- The soft end of a prosthetic finger: it grips coins, keys and cups, and should look like a fingertip.
- Datum: the axis of the finger's last joint; x to the tip, y to the gripping side.
- It covers a metal blade 8 mm thick that curves toward the gripping side and ends in a 1.4 mm radius round x 29.5, y 8.9. At x 11 the blade reaches from y -2.0 to 1.6.
- Two 2 mm holes cross the blade, at x 14, y 0.6 and x 20.5, y 3.8.
- The segment behind reaches to x 4.5. The joint bends about 100°, and the two may not rub.
- Load: 32 N on the pad near x 30, y 14.
- Neighbouring fingers are 18.8 mm apart.
- White, skin-safe, easily wiped. 800 a year.

A pad must give way round a coin and not slide off it, which asks for soft silicone. It is moulded straight over the blade. Silicone fills the two cross holes, so the cap is keyed through the metal and can't be pulled off by a sticky grip.

The thickness goes where the gripping is. At x 11 there are about 5.4 mm on the pad side and 2.4 mm on the back. At the end the cap runs to x 35.5, some 4.6 mm beyond the metal. It is at most 13.6 mm wide, which leaves 2.8 mm on each side of the blade and a clear gap to the next finger.

The shape follows the blade's bend, so the pad faces the thumb. The root is cut back in a curve that clears the segment behind as the joint closes. A groove 0.5 mm wide and 0.3 mm deep outlines the pad.

The model, in CadQuery:

```python
"""Tip cap."""

import math
import cadquery as cq


def polar(radius, angle):
    return cq.Vector(radius * math.cos(math.radians(angle)), radius * math.sin(math.radians(angle)))


GROOVE = (0.5, 0.3)  # width and depth of a seam line
ROD_TIP = polar(5.2, 38)
LINK_EYE = 2
TONGUE = 8
TONGUE_R = 4.2
TIP_ROWS = [
    (0, -4.8, 5.4, -6.7, 6.7, 3.2, 2.6, 0),
    (11, -4.4, 7, -6.8, 6.8, 2.7, 2.5, 1.2),
    (19, -2.2, 9.4, -6.7, 6.7, 2.6, 2.5, 3.5),
    (27, 2, 14, -6.5, 6.5, 2.5, 2.5, 7.8),
    (35.5, 8, 16.5, -5.9, 5.9, 2.5, 2.5, 12),
]
TIP_TAIL = 6  # the length over which the end of the fingertip closes
TIP_PAD = [(17.5, 13), (22.5, 6, 3), (35, 14.6), (40, 20), (17.5, 20)]  # a seam runs round it


def slab(corners, width):
    """A plate whose outline is a polygon of corners (x, y) or (x, y, radius)."""
    plate = cq.Workplane("XY", origin=(0, 0, -width / 2)).polyline([c[:2] for c in corners]).close().extrude(width)
    for x, y, radius in (c for c in corners if len(c) > 2):
        plate = plate.edges(cq.selectors.NearestToPointSelector((x, y, 0))).fillet(radius)
    return plate


def belt(plane, *wheels):
    """The outline that runs anticlockwise round wheels (centre, radius); a negative radius is a hollow."""
    wheels, normals, spans = [(cq.Vector(c), r) for c, r in wheels], [], []
    for (a, ra), (b, rb) in zip(wheels, wheels[1:] + wheels[:1]):
        normals.append(heading(b - a) - math.degrees(math.acos((ra - rb) / (b - a).Length)))
    for k, (centre, radius) in enumerate(wheels):
        turn = (normals[k] - normals[k - 1]) % 360 - 360 * (radius < 0)
        spans.append([centre + polar(radius, normals[k - 1] + turn * part) for part in (0, 0.5, 1)])
    start, middle, end = spans[0]
    outline = plane.moveTo(start.x, start.y).threePointArc((middle.x, middle.y), (end.x, end.y))
    for start, middle, end in spans[1:]:
        outline = outline.lineTo(start.x, start.y).threePointArc((middle.x, middle.y), (end.x, end.y))
    return outline.close()


def heading(v):
    return math.degrees(math.atan2(v.y, v.x))


def blend(rows, x):
    """The row at x, on curves that pass through the given rows and never overshoot them."""
    k = min(max(sum(r[0] <= x for r in rows) - 1, 0), len(rows) - 2)
    h = rows[k + 1][0] - rows[k][0]
    t, out = (x - rows[k][0]) / h, []
    for i in range(1, len(rows[0])):
        before, here, after = ((rows[j + 1][i] - rows[j][i]) / (rows[j + 1][0] - rows[j][0]) for j in (max(k - 1, 0), k, min(k + 1, len(rows) - 2)))
        p, q = (2 * rate * here / (rate + here) if rate * here > 0 else 0 for rate in (before, after))
        out.append((1 + 2 * t) * (1 - t) ** 2 * rows[k][i] + t * (1 - t) ** 2 * h * p + t * t * (3 - 2 * t) * rows[k + 1][i] + t * t * (t - 1) * h * q)
    return out


def skin_point(x, angle, inset=0):
    """A point of the fingertip's smooth surface, which runs along x through the rows."""
    if inset:
        return skin_point(x, angle) - skin_normal(x, angle) * inset
    y0, y1, z0, z1, low, high, mid = blend(TIP_ROWS, x)
    c, s, _ = polar(1, angle).toTuple()
    n = high if c > 0 else low
    reach = (abs(c) ** n + abs(s) ** n) ** (-1 / n)
    into = max(1 - (TIP_ROWS[-1][0] - x) / TIP_TAIL, 0)
    deep, wide = math.sqrt(1 - into**2), (1 - into**low) ** (1 / low)
    return cq.Vector(x, mid + c * reach * deep * (y1 - mid if c > 0 else mid - y0), (z0 + z1) / 2 + s * reach * wide * (z1 - z0) / 2)


def skin_normal(x, angle):
    return (skin_point(x, angle + 0.5) - skin_point(x, angle - 0.5)).cross(skin_point(x + 0.01, angle) - skin_point(x - 0.01, angle)).normalized()


def skin_solid(inset=0, count=10, points=32):
    """The body, less inset all round."""
    first, last = TIP_ROWS[0][0], TIP_ROWS[-1][0] - TIP_TAIL
    closing = [math.sin(math.radians(a)) for a in (18, 35, 51, 66, 80)]
    xs = [first + (last - first) * k / count for k in range(count + 1)] + [last + TIP_TAIL * c for c in closing]
    hoops = [[skin_point(x, 360 * k / points, inset) for k in range(points)] for x in xs]
    for k in (0, -1):
        level = sum(p.x for p in hoops[k]) / points
        hoops[k] = [cq.Vector(level, p.y, p.z) for p in hoops[k]]
    return cq.Solid.makeLoft([hoop(h) for h in hoops])


def hoop(points):
    return cq.Wire.assembleEdges([cq.Edge.makeSpline(points, periodic=True, parameters=list(range(len(points) + 1)))])


def seam(corners, under):
    """A fine groove along an outline seen from the side, down to the solid under it."""
    pad = slab(corners, 30)
    rim = pad.faces("<Z").wires().toPending().offset2D(GROOVE[0]).extrude(30, combine=False)
    return rim.cut(pad).cut(under)


CORE_HOLES = [(14, 0.6), (20.5, 3.8)]


def make_tip_core():
    # the blade has a fixed bend, and holes that key the cap
    return (
        belt(
            cq.Workplane("XY", origin=(0, 0, -TONGUE / 2)),
            ((0, 0), TONGUE_R),
            ((5.4, -6.6), -4),
            ((8.5, 18), 20.2),
            ((29.5, 8.9), 1.4),
            ((9, 12.4), -11),
            ((7.9, 2.9), -1.7),
            (ROD_TIP, LINK_EYE),
        )
        .pushPoints(CORE_HOLES)
        .circle(2 / 2)
        .extrude(TONGUE)
    )


def tip_form():
    """The outside of a fingertip; its root is cut back to clear the first segment."""
    form = cq.Workplane(obj=skin_solid()).cut(seam(TIP_PAD, skin_solid(GROOVE[1])))
    form = form.intersect(slab([(1.5, -8), (1.5, -4.8), (4.4, -3.2, 4), (5.4, 0), (8, 1.2), (10, 9), (10, 20), (40, 20), (40, -8)], 20))
    return cq.Workplane(obj=max(form.solids().vals(), key=lambda s: s.Volume()))


core = make_tip_core()
result = tip_form().cut(core)
```
